A quadcopter's ranging radio stands upright in its nose and needs a cover that its signal can pass. Heights in mm are from the deck that the cover stands on; y runs forward from the middle of the aircraft.

- Radio board: 1 thick, rear face at y 40. It is 28 wide up to z 20.8, then 17 wide up to z 32.3, with the antenna at the top. The deck holds its foot in a slot 7 deep, whose play lets the shoulders lean 0.9 forward or back; the cover must steady them. A wall bump throws it forward with 0.5 N.
- Deck outline: 47 wide at y 21.4, bowed front at y 55.3, radius 100.
- Rear neighbour: a shell, 1 thick, that ends at y 21.4. Its roof is 28.3 high in the middle and 2.5 lower at x ±20; its flanks lean in by 4°. The joint must look continuous and keep fingers out.
- Two 1.7 screws come up at x ±20, y 47 and reach z 4.8.
- Top below z 45.
- Indoors; 20,000 a year.

Metal or carbon-filled plastic would screen the antenna, so the cap is unfilled PC-ABS, injection moulded with a 1 mm wall. PC-ABS also takes knocks.

The roof continues the shell's section at the seam, then rises into a crown about 36 mm high. That leaves more than 1 mm over the board's top edge. A crown only where the board stands keeps the rest of the nose low and light.

Two ribs hang from the roof at x ±11.5 mm. Each has a 1.3 mm slot that straddles the 1 mm board at its shoulders, with a flared entry that finds the board when the cap is lowered blind. An entry 1.9 mm wide would catch a board that is 0.45 mm out of place, but the shoulders can lean 0.9 mm, and the ribs would then land on the board's edge. So the ribs start at z 17 and are 6.2 mm long in y, with the entry 5 mm wide at its mouth and narrowing to the slot over 2.5 mm. It catches a board that is 2 mm out of place. Beyond the lean that leaves 1.1 mm for the hand that lowers the cap, which nothing guides yet when the ribs meet the board.

At the rear a lip tucks 1.6 mm under the shell's edge. It stops the shell's roof from sinking below the cap's and closes the gap behind the seam. A press on the cap's own edge can still bend that edge down alone.

The screw bosses run out into the flanks, which brace them. Bosses and ribs draw downward with the core; only the space above each boss needs a lifter.

Both are kept thin for the sake of the 1 mm wall. Bosses that ran solid up to the roof would be 3.7 mm thick with the flank; the outside would show sink marks there, and the mould would cool slowly. So they end at z 8, 1 mm above their screw holes. The lifters move 3 mm inward to come free, and nothing stands in their way. Beside the holes, boss and flank are together still up to 1.7 mm thick, so a faint mark may remain low on the flanks.

Ribs 0.7 mm thick at their lower end with 0.6° of draft would grow to 1 mm at the roof and show outside too. These are 0.5 mm thick there with 0.3° of draft, which makes them about 0.67 mm at the roof. The core is split along each rib, to let the air out of so thin and deep a slot and to let it be polished.

The part in build123d (millimetres):

```python
"""Nose cap."""

import functools
from math import hypot, radians, sqrt, tan
from build123d import *

BODY_HALF, FLANK_R, FLANK_Y = 24, 660, 4.5
NOSE_Y = 55.5
NOSE_R = 100
SEAM_Y, SEAM_GAP, SEAM_DRAFT = 21.4, 0.15, 0.7
DECK_H = 6
SKIRT_DRAFT = 2
NOSE_SCREWS = ((20, 47),)
BOSS_D = 3.6
BOSS_TOP = 8  # 1 above the screw holes; a lifter forms the space over each boss
PILOT_D = 1.4
LEAD_IN = 0.3
WALL, SHELL_H, CAMBER, LEAN, SHOULDER = 1, 28.3, 2.5, 4, 3
ROOF_HALF = 20  # where the roof has dropped by its camber
CROWN_H, CROWN_Y, CROWN_R, CROWN_CAMBER, NOSE_DROOP = 36.3, 33, 27, 1.5, 3.5
CROWN_CENTRE, CROWN_TOP, CROWN_FOOT = 53, (15.5, 17.5), (20.5, 28)  # the crown in plan: half axes of its top and of its foot
NOSE_LEAN, NOSE_EDGE, LAP = 2, 1.2, 1.6  # lap
BOARD_T = 1
UWB_Y = 40
UWB_HALF = 14
UWB_H = 20.8
FORK_Z, FORK_L, FORK_MOUTH, FORK_FLARE = 17, 6.2, 5, 2.5  # lower end, length in y, width and height of the flared entry
SHELL_INSET = DECK_H * tan(radians(SKIRT_DRAFT))


def both(points):
    """Points of the right side, with their mirror images."""
    return [(side * x, y) for x, y in points for side in (-1, 1)]


def half_width(y):
    return BODY_HALF - FLANK_R + sqrt(FLANK_R**2 - (y - FLANK_Y) ** 2)


def pads(points, width, length, z=0.0, corner=0.0):
    """Equal rectangles, each about one of the points."""
    with BuildSketch(Plane.XY.offset(z)) as faces:
        with Locations(*points):
            RectangleRounded(width, length, corner) if corner else Rectangle(width, length)
    return faces.sketch


def discs(points, d, z=0.0):
    with BuildSketch(Plane.XY.offset(z)) as faces:
        with Locations(*points):
            Circle(d / 2)
    return faces.sketch


def wall_bosses(points, d, z=0.0):
    """Round bosses that run out sideways into the nearest flank."""
    with BuildSketch(Plane.XY.offset(z)) as faces:
        for x, y in both(points):
            with Locations((x + (4 if x > 0 else -4), y)):
                SlotCenterToCenter(8, d)
    return faces.sketch


def roof(x, y, wall):
    """Height of the roof, or of its inside: a cambered deck that droops toward the nose, and the crown over the UWB antenna."""
    across, ahead = (x / ROOF_HALF) ** 2, max(y - SEAM_Y, 0) / (NOSE_Y - SEAM_Y)
    deck = SHELL_H - wall - CAMBER * across - NOSE_DROOP * ahead**2
    run = min(y + x**2 / (2 * NOSE_R) - CROWN_Y, CROWN_R - wall - 2)
    crown = CROWN_H - CROWN_R + sqrt(max((CROWN_R - wall) ** 2 - run**2, 0)) - CROWN_CAMBER * across
    back = max(CROWN_CENTRE - y, 1)
    reach = hypot(x, back)
    top, foot = (reach / hypot(x / a, back / b) for a, b in (CROWN_TOP, CROWN_FOOT))
    t = min(max((foot - 0.6 * wall - reach) / (foot - top), 0), 1)
    return deck + (crown - deck) * t * t * (3 - 2 * t)


def hull_section(y, wall, low):
    """Section across the body at y: leaning flanks, round shoulders, the roof."""
    side = lambda z: half_width(y) - SHELL_INSET - wall - z * tan(radians(LEAN))
    r = SHOULDER - wall
    top = roof(side(SHELL_H - CAMBER), y, wall)
    edge = side(top) - r
    start, knee, end = Vector(side(top - r), y, top - r), Vector(side(top), y, top), Vector(edge, y, roof(edge, y, wall))
    right = [Vector(x, y, roof(x, y, wall)) for x in (edge * k / 13 for k in range(13))]
    right += [end * (1 - t) ** 2 + knee * 2 * t * (1 - t) + start * t**2 for t in (0, 0.25, 0.5, 0.75, 1)]
    points = [Vector(-p.X, y, p.Z) for p in right[:0:-1]] + right
    foot = [Vector(s * side(low), y, low) for s in (-1, 1)]
    ways = [(points[0] - foot[0]).normalized() * r / 2, (foot[1] - points[-1]).normalized() * r / 2]
    arch = Edge.make_spline(points, ways, parameters=list(range(len(points))), scale=False)
    return Wire([Edge.make_line(foot[0], points[0]), arch, Edge.make_line(points[-1], foot[1]), Edge.make_line(foot[1], foot[0])])


@functools.cache
def hull(rear, front, count, wall=0.0, low=0.0):
    """The body between two stations, or the room inside a wall."""
    return Solid.make_loft([hull_section(rear + (front - rear) * k / (count - 1), wall, low) for k in range(count)])


def nose_limit(wall=0.0):
    """What lies behind the nose's bowed front."""
    r, h = NOSE_R - SHELL_INSET - wall, CROWN_H + 4
    return Solid.make_cone(r + 2 * tan(radians(NOSE_LEAN)), r - (h - 2) * tan(radians(NOSE_LEAN)), h, Plane((0, NOSE_Y - NOSE_R, -2)))


def ahead_of(y, lean=SEAM_DRAFT):
    """What lies ahead of a cross seam, which is at y on the roof and leans by its draft."""
    return Solid.make_box(200, 200, 200).moved(Pos(0, y, SHELL_H) * Rot(-lean, 0, 0) * Pos(-100, 0, -100))


def nose_body(wall=0.0, low=0.0):
    return hull(SEAM_Y - 0.5 - wall / 2, NOSE_Y + 0.2 - wall, 25, wall, low) & nose_limit(wall)


with BuildPart() as inside:
    extrude(wall_bosses(NOSE_SCREWS, BOSS_D - 0.2), BOSS_TOP, taper=-0.6)
    extrude(pads(both([(UWB_HALF - 2.5, UWB_Y + BOARD_T / 2)]), 0.5, FORK_L, FORK_Z), CROWN_H, taper=-0.3)  # forks on the UWB board's shoulders, thin where they meet the roof
    extrude(pads([(0, UWB_Y + BOARD_T / 2)], 2 * UWB_HALF, BOARD_T + 0.3, UWB_H + 0.35), -2.5, mode=Mode.SUBTRACT)
    extrude(pads([(0, UWB_Y + BOARD_T / 2)], 2 * UWB_HALF, FORK_MOUTH, FORK_Z), FORK_FLARE, taper=37, mode=Mode.SUBTRACT)  # finds a board that leans
with BuildPart() as lap:  # tucks under the shell's front edge
    add(hull(SEAM_Y - 3, SEAM_Y + 1, 2, WALL + 0.1) & ahead_of(SEAM_Y - LAP, -SEAM_DRAFT))
    add(hull(SEAM_Y - 1, SEAM_Y + 2.8, 2, WALL / 2) & ahead_of(SEAM_Y + SEAM_GAP))
    rows = ((SEAM_Y - 4, 2 * WALL), (SEAM_Y + 0.9, 2 * WALL), (SEAM_Y + 3, WALL - 0.4))
    add(Solid.make_loft([hull_section(y, wall, -1) for y, wall in rows], ruled=True), mode=Mode.SUBTRACT)
with BuildPart() as cap:
    add(nose_body() & ahead_of(SEAM_Y + SEAM_GAP))
    front = cap.faces().filter_by(GeomType.CONE)[0]
    fillet(front.edges().filter_by(lambda e: e.center().Z > 1), NOSE_EDGE)
    add(nose_body(WALL, -1), mode=Mode.SUBTRACT)
    add(inside.part & nose_body(WALL / 2, -1))
    add(lap.part)
    extrude(discs(both(NOSE_SCREWS), PILOT_D + 0.05), 7, taper=0.6, mode=Mode.SUBTRACT)
    extrude(discs(both(NOSE_SCREWS), PILOT_D + 2 * LEAD_IN), 2 * LEAD_IN, taper=45, mode=Mode.SUBTRACT)

result = cap.part
```
